An uncrewed sailing vessel that also dives needs a nose piece to close the front of its hull. Twelve are needed a year.

- It sits against a flat frame, 5 mm thick. There the hull's outside is 484 mm wide, 64 mm high above its widest line and 96 mm deep below it; the nose must continue that shape smoothly.
- Six M5 screws come through the frame from behind, at 60 mm either side and 36 up, 190 either side and 8 down, and 60 either side and 66 down, all from the centre of the widest line.
- It goes on from ahead, and the screws are driven from behind the frame.
- It takes the first knock against quays and driftwood, and should be easy to spot at sea.
- It goes down to 10 m and must not trap air or water. The frame is open to the sea behind, between 72 below and 36 above the widest line, and has a 10 mm air hole 50 above it.

The nose has to be a tough, closed hollow, and twelve a year won't carry an expensive mould. Rotomoulding makes the hollow and its flat back in one piece from a simple mould, and HDPE dents rather than cracks. I choose yellow, so that it shows on the water.

It is 180 mm long, with a nominal wall of 3.5 mm, back face included. The model's hollow leaves under 3 mm in places on the sloping front, so the moulder works to the model's outside and to a wall of 3.5 mm, not to its inside. The rounded front has no edge to catch on a quay.

The screws need threads in a wall that can't be reached from inside, so six 7 mm holes in the back take blind M5 rivet nuts.

Since the cap floods, its wall never carries the pressure at depth. A 16 mm hole low in the back and a 10 mm hole near the top let water and air pass through the frame. A 12 mm drain in the underside, 12 mm from the back face, empties it where it is deepest. The upper hole ends 5 mm below the hollow's roof, and alone it would leave a flat pocket of air, about 265 mm wide at the back face and tapering out within 31 mm, or 13 ml. A 6 mm hole through the top, on the centre line and 8 mm from the back face, lets it out. All holes are drilled after moulding.

The model, in CadQuery:

```python
"""Bow cap. x runs forward from the vessel's mast, and the back face lies at x = 1220; y runs to port and z up from the centre of the widest line, here called the sheer."""

import math
import cadquery as cq

PORT, STARBOARD = 1, -1
SIDES = (PORT, STARBOARD)
UP, DOWN = 1, -1
BOW = 1400
BOW_CAP_X = 1220
NOSE_SEAM = 900
TAIL_SEAM = -1780
STERN_CAP_X = -2510
STATIONS = [  # x, half breadth, depth below the sheer, crown above it
    (STERN_CAP_X, 186, 134, 62), (TAIL_SEAM, 277, 190, 112), (-700, 330, 233, 148),
    (200, 330, 231, 146), (NOSE_SEAM, 288, 164, 102), (BOW_CAP_X, 242, 96, 64)]
FULLNESS = 2.4  # power of the sections' superellipse
BAND, BAND_DRAFT = 15, 3  # the nearly upright strip either side of the sheer
BOW_BLUNTNESS = 3
BOW_CAP_WALL = 3.5
BOW_CAP_SCREWS = [(s * y, z) for s in SIDES for y, z in ((60, 36), (190, -8), (60, -66))]  # y, z
RIVET_NUT = (7, 5, 12)  # outside, thread, length
BOW_VENT = (50, 10)
BOW_DRAIN_X = 1232
BOW_DRAIN_D = 12
BOW_AIR_X = 1228
BOW_AIR_D = 6


def polar(radius, degrees, about=(0, 0)):
    return about[0] + radius * math.cos(math.radians(degrees)), about[1] + radius * math.sin(math.radians(degrees))


def spread(first, last, count):
    return [first + (last - first) * k / (count - 1) for k in range(count)]


def hole(at, along, d, depth):
    """The tool for a drilled hole."""
    r = d / 2
    points = [(0, -1), (r, -1), (r, depth), (0, depth + 0.6 * r)]
    tool = cq.Workplane("XZ").polyline(points).close().revolve(360, (0, 0), (0, 1))
    return tool.val().moved(cq.Plane(origin=at, normal=along).location)


LEAN = BAND * math.tan(math.radians(BAND_DRAFT))


def faired(x):
    """Half breadth, depth and crown of the outside at x, on the fair curve through the stations."""
    weights = [math.prod((x - o[0]) / (s[0] - o[0]) for o in STATIONS if o is not s) for s in STATIONS]
    return [sum(w * s[k] for w, s in zip(weights, STATIONS)) for k in (1, 2, 3)]


def lines(x, inset=0):
    return [v - inset * math.hypot(1, w - v) for v, w in zip(faired(x), faired(x + 1))]


def height(x, y, way, inset=0):
    """z of the deck (UP) or the bottom (DOWN) over a point."""
    half, depth, crown = lines(x, inset)
    return way * (BAND + ((crown if way == UP else depth) - BAND) * (1 - (abs(y) / (half - LEAN)) ** FULLNESS) ** (1 / FULLNESS))


def girth(x, way, inset=0, count=25):
    """Points (y, z) of a section, from the port band over deck or bottom to the starboard band."""
    half, depth, crown = lines(x, inset)
    points = []
    for angle in spread(0, 180, count):
        c, s = polar(1, angle)
        r = (abs(c) ** FULLNESS + abs(s) ** FULLNESS) ** (-1 / FULLNESS)
        points.append(((half - LEAN) * r * c, way * (BAND + ((crown if way == UP else depth) - BAND) * r * s)))
    return points


def cap_body(root, tip, bluntness, inset=0, face=0):
    """A rounded end of the hull, from its root (moved in by face) to its tip."""
    way, sections = math.copysign(1, tip - root), []
    start, length = root + way * face, abs(tip - root) - inset - face
    for angle in spread(0, 86, 14):
        run = math.sin(math.radians(angle))
        x = start + way * length * run
        wide, high = (1 - run ** bluntness) ** (1 / bluntness), (1 - run ** 2.2) ** (1 / 2.2)
        ring = girth(x, UP, inset, 17) + girth(x, DOWN, inset, 17)[::-1]
        points = [cq.Vector(x, y * wide, z * high) for y, z in ring]
        edge = cq.Edge.makeSpline(points, periodic=True, parameters=ring_steps(root, inset))
        sections.append(cq.Wire.assembleEdges([edge]))
    return cq.Solid.makeLoft(sections)


def ring_steps(x, inset):
    ring = girth(x, UP, inset, 17) + girth(x, DOWN, inset, 17)[::-1]
    steps = [math.dist(a, b) for a, b in zip(ring, ring[1:] + ring[:1])]
    return [sum(steps[:k]) for k in range(len(steps) + 1)]


BOW_CAP_HOLES = [*(hole((BOW_CAP_X, y, z), (1, 0, 0), RIVET_NUT[0], BOW_CAP_WALL + 1) for y, z in BOW_CAP_SCREWS),
                 *(hole((BOW_CAP_X, 0, z), (1, 0, 0), d, BOW_CAP_WALL + 1) for z, d in ((-58, 16), BOW_VENT)),  # water and air pass through the frame to the hull behind
                 hole((BOW_DRAIN_X, 0, height(BOW_DRAIN_X, 0, DOWN) - 1), (0, 0, 1), BOW_DRAIN_D, BOW_CAP_WALL + 5),
                 hole((BOW_AIR_X, 0, height(BOW_CAP_X, 0, UP) + 1), (0, 0, -1), BOW_AIR_D, BOW_CAP_WALL + 5)]  # the last lets out the air under the roof

cap = cq.Workplane(obj=cap_body(BOW_CAP_X, BOW, BOW_BLUNTNESS))
cap = cap.cut(cq.Workplane(obj=cap_body(BOW_CAP_X, BOW, BOW_BLUNTNESS, BOW_CAP_WALL, BOW_CAP_WALL)))
for tool in BOW_CAP_HOLES:
    cap = cap.cut(cq.Workplane(obj=tool))

result = cap
```
